- Forms the pivot of hand pliers and holds their two hardened steel halves face to face.
- Datum: the joint face between the halves. Each half is 5.5 mm thick here.
- Moving half, on one side: turns on this part in a 7 mm bore with 0.3 mm chamfers. From its outer face a flat seat is sunk, 10.2 mm across and 1.8 mm deep.
- Fixed half, on the other side: a 7 mm bore, opening at its outer face into a 90° countersink 10 mm across. This part must not turn in it.
- Both outer faces are ground after assembly, and nothing may stand proud.
- No end play is allowed, whatever the halves' tolerances. The joint should turn at 100 to 300 N mm.
- Loads: up to 3,300 N across the axis and 3,330 N along it.
- Oiled, in damp surroundings.
- 20,000 a year.

Zero end play, whatever the tolerances, rules out a shoulder, which would fix the gap between the halves. A plain shank lets the tail be spun until the head has drawn them together.

That calls for steel that flows cold, so the rivet is headed from 23MnB4 wire and left unhardened. The shank has about 38 mm², so the loads give 87 MPa in shear and 88 MPa in tension, which soft bolt steel carries.

The head is 10 mm across and 1.8 mm thick and fills the depth of the seat. A 0.2 mm radius under it fits inside the bore's chamfer, so the head sits flat.

The shank is ground to 6.96 mm, which leaves 0.04 mm on the diameter for the moving half to turn. Setting swells it to 7 mm in the fixed half only and fills the countersink, which locks it there. Both ends finish flush, 11 mm apart.

The part in FreeCAD (millimetres):

```python
"""Rivet. As set and ground flush. It has no shoulder, so that setting draws the halves together under its head."""

import math

import FreeCAD as App
import Part
from FreeCAD import Vector

HEAD_THICK = 11
FACE = HEAD_THICK / 2
BORE = 7  # in both halves
JOURNAL = BORE - 0.04  # setting swells the rivet to fill the fixed half's bore only
SINK = 10  # 90 degree countersink for the set tail
RIVET_HEAD = 10
SEAT_DEEP = 1.8
UNDER_HEAD = SEAT_DEEP - FACE  # the head bears on its seat: no end play
NECK_RADIUS = 0.2

neck_start = Vector(JOURNAL / 2 + NECK_RADIUS, 0, UNDER_HEAD)
neck_end = Vector(JOURNAL / 2, 0, UNDER_HEAD + NECK_RADIUS)
neck_offset = NECK_RADIUS * (1 - math.sqrt(0.5))
neck_mid = Vector(JOURNAL / 2 + neck_offset, 0, UNDER_HEAD + neck_offset)

head = Part.makePolygon([
    Vector(0, 0, -FACE),
    Vector(RIVET_HEAD / 2, 0, -FACE),
    Vector(RIVET_HEAD / 2, 0, UNDER_HEAD),
    neck_start,
])
neck = Part.Arc(neck_start, neck_mid, neck_end).toShape()
shank = Part.makePolygon([
    neck_end,
    Vector(JOURNAL / 2, 0, 0),
    Vector(BORE / 2, 0, 0),
    Vector(BORE / 2, 0, FACE - (SINK - BORE) / 2),
    Vector(SINK / 2, 0, FACE),
    Vector(0, 0, FACE),
    Vector(0, 0, -FACE),
])

profile = Part.Face(Part.Wire(head.Edges + [neck] + shank.Edges))
result = profile.revolve(Vector(0, 0, 0), Vector(0, 0, 1), 360)
Part.show(result)
```
